- A lever by which a pushrod lowers a wing flap. It is rooted in the flap's flat underside. 40 a year.
- Datum: on that face, straight below the hinge axis; x aft, y outwards from the face.
- Pushrod: a ball link's M3 stud, screwed in from the side at (11, 21).
- Flap: solid cedar from x 2.5 aft, a wedge 14.6 mm thick at x 15, 12.2 at x 24, 9.8 at x 33 and 7.3 at x 42. Its upper face must stay whole.
- Load: 133 N at the ball, along the pushrod, when the servo stalls with the flap up, and steady vibration. The pushrod then runs forward and 13° in towards the wing.
- Weather, dust and stones from a grass strip.

A stalled servo pulls with up to 133 N, and the lever to the middle of the root is about 27 mm: 3.6 N m that tries to tear the root out of soft wood. I want as much glued area as the wedge allows. The tab therefore runs from x 6 to x 42 and gets shallower in four steps: 12, 9.5, 7 and 4.5 mm. Each step leaves about 2.5 mm of wood under the flap's upper face. The two sides together give 594 mm², less 83 mm² for the holes: 511 mm², which bring the glue down to about 1.5 MPa at its worst corner.

A row of holes, four of 3.5 mm and one of 2 mm at the thin end, lets the glue form keys through the metal.

The steps are straight, so a router can cut the matching slot floor by floor. The lever itself is 3 mm 6061-T6, laser-cut, tapped M3 at its head and anodised.

The model, in FreeCAD:

```python
"""Flap horn."""

import FreeCAD as App
import Part
from FreeCAD import Vector

HORN_BALL, HORN_T, HORN_FRONT = (11, 21), 3, 6  # ball aft of the hinge and off the face; where the tab begins
HORN_TABS = {"Flap horn": [(15, 12), (24, 9.5), (33, 7), (42, 4.5)], "Aileron horn": [(12, 9), (20, 7), (28, 5), (36, 3)], "Horn": [(28, 4)]}
HORN_KEYS = (4, 7)  # the first hole from the tab's front, and their pitch


def plate(wire, thickness):
    return Part.Face(wire).extrude(Vector(0, 0, thickness))


def holes(places, d):
    """Round holes."""
    return [Part.makeCylinder(d / 2, HORN_T, Vector(x, y, 0)) for x, y in places]


kind = "Flap horn"

steps, (x, high), (first, pitch) = HORN_TABS[kind], HORN_BALL, HORN_KEYS
starts, end = [HORN_FRONT, *(x1 for x1, _ in steps)], steps[-1][0]
tab = [corner for x0, (x1, deep) in zip(starts, steps) for corner in ((x0, -deep), (x1, -deep))]
corners = [(x - 4, high), (HORN_FRONT, 2), *tab, (end, 1), (x + 10, 5), (x + 4, high)]
sides = Part.makePolygon([Vector(px, py, 0) for px, py in corners])
tip = Part.Arc(Vector(x + 4, high, 0), Vector(x, high + 4, 0), Vector(x - 4, high, 0))
horn = Part.Wire([*sides.Edges, tip.toShape()])

cuts = holes([HORN_BALL], 3)
for at in range(HORN_FRONT + first, end - 2, pitch):
    deep = next(deep for x1, deep in steps if at + 1 < x1)
    cuts += holes([(at, 0.5 - deep / 2)], 2 if deep < 6 else 3.5)

result = plate(horn, HORN_T).cut(cuts)
Part.show(result)
```
